A fitter reaches the wrist's plugs through a window in the side of a robot's forearm. This part closes it.

Datum: centre of the window's round front end; x forward, z up, in mm.
- Window: front end of radius 23 about (0, 0); rear corners of radius 6 about (-263, 17) and (-263, -17).
- A flat, milled rim about 12 wide runs round it, with a rubber gasket that is to be squeezed from 1 to 0.8.
- Eight M4 threads: (29, 0), (-275, 0), and x = -217, -127 and -37 at z = ±29.
- It swings at up to 1.6 m from the base's axis, so weight counts.
- Spatter and dust outside.
- Opened rarely. 300 a year.

Squeezing a gasket evenly is a matter of stiffness between the screws, which are up to 90 mm apart. A sheet of 4 mm is eight times as stiff as one of 2 mm, and in aluminium 5052 the cover still weighs only about a quarter of a kilogram.

The outline follows the window 13.5 mm outside it, so it covers the rim and leaves metal round every hole. It comes to 319 x 73 mm, with a round front end like the window's. The holes are 4.5 mm, which lets all eight M4 screws find their threads in a casting drilled in another set-up.

Nothing needs to stand proud, so the piece stays flat: laser cut, its outer edge broken so that it doesn't cut hands or cables, and painted.

The part in build123d (millimetres):

```python
"""Neck cover. The centre of the window's round front end, the brief's datum, lies at (655, 9) here; x is forward, y is up (the brief's z), and the sheet's thickness is along z."""

import math
from build123d import *

NECK_COVER = [(655, 9, 35), (392, 26, 18), (392, -8, 18)]
NECK_COVER_SCREWS = [(684, 9), (380, 9), *((x, z) for x in (438, 528, 618) for z in (-20, 38))]
NECK_COVER_T = 4
CLEAR = {3: 3.4, 4: 4.5, 5: 5.5, 6: 6.6, 8: 9.0, 10: 11.0, 12: 13.5, 16: 18.0}
FLATS = {"X": Plane.YZ, "Y": Plane.XZ, "Z": Plane.XY}


def polar(r, angle, centre=(0, 0)):
    return centre[0] + r * math.cos(math.radians(angle)), centre[1] + r * math.sin(math.radians(angle))


def flat(axis, level):
    """The plane square to that axis; sketches on it read (y, z), (x, z) or (x, y)."""
    return FLATS[axis].offset(-level if axis == "Y" else level)


def disc(d, centre=(0, 0)):
    return Face(Wire.make_circle(d / 2, Plane((*centre, 0))))


def runs(circles):
    """The straight runs of a band laid anticlockwise round circles (u, v, r); it passes those of negative r on their other side."""
    out = []
    for a, b in zip(circles, circles[1:] + circles[:1]):
        way = math.degrees(math.atan2(b[1] - a[1], b[0] - a[0]) + math.asin((a[2] - b[2]) / math.dist(a[:2], b[:2])))
        out.append((polar(a[2], way - 90, a), polar(b[2], way - 90, b), way))
    return out


def wrap(circles, inset=0):
    """The face inside such a band."""
    lines = runs([(u, v, r - inset) for u, v, r in circles])
    arcs = [Edge.make_tangent_arc(a[1], polar(1, a[2]), b[0]) for a, b in zip(lines, lines[1:] + lines[:1])]
    return Face(Wire([e for (p, q, _), arc in zip(lines, arcs) for e in (Edge.make_line(p, q), arc)]))


def holed(sketch, d, at):
    return sketch - [disc(d, p) for p in at]


def slab(sketch, axis, start, end, taper=0, mode=Mode.ADD):
    """Extrudes a sketch between two levels of an axis; taper is the draft toward the end."""
    way = Vector(*(a == axis for a in "XYZ")) * (end - start)
    faces = [flat(axis, start) * f for f in sketch.faces()]
    extrude([f if f.normal_at().dot(way) > 0 else -f for f in faces], abs(end - start), taper=taper, mode=mode)


def blank(sketch, t):
    """A piece cut from sheet."""
    slab(sketch, "Z", 0, t)


def neck_cover_outline():
    return wrap(NECK_COVER, -1.5)


with BuildPart() as cover:
    blank(holed(neck_cover_outline(), CLEAR[4], NECK_COVER_SCREWS), NECK_COVER_T)

result = cover.part
```
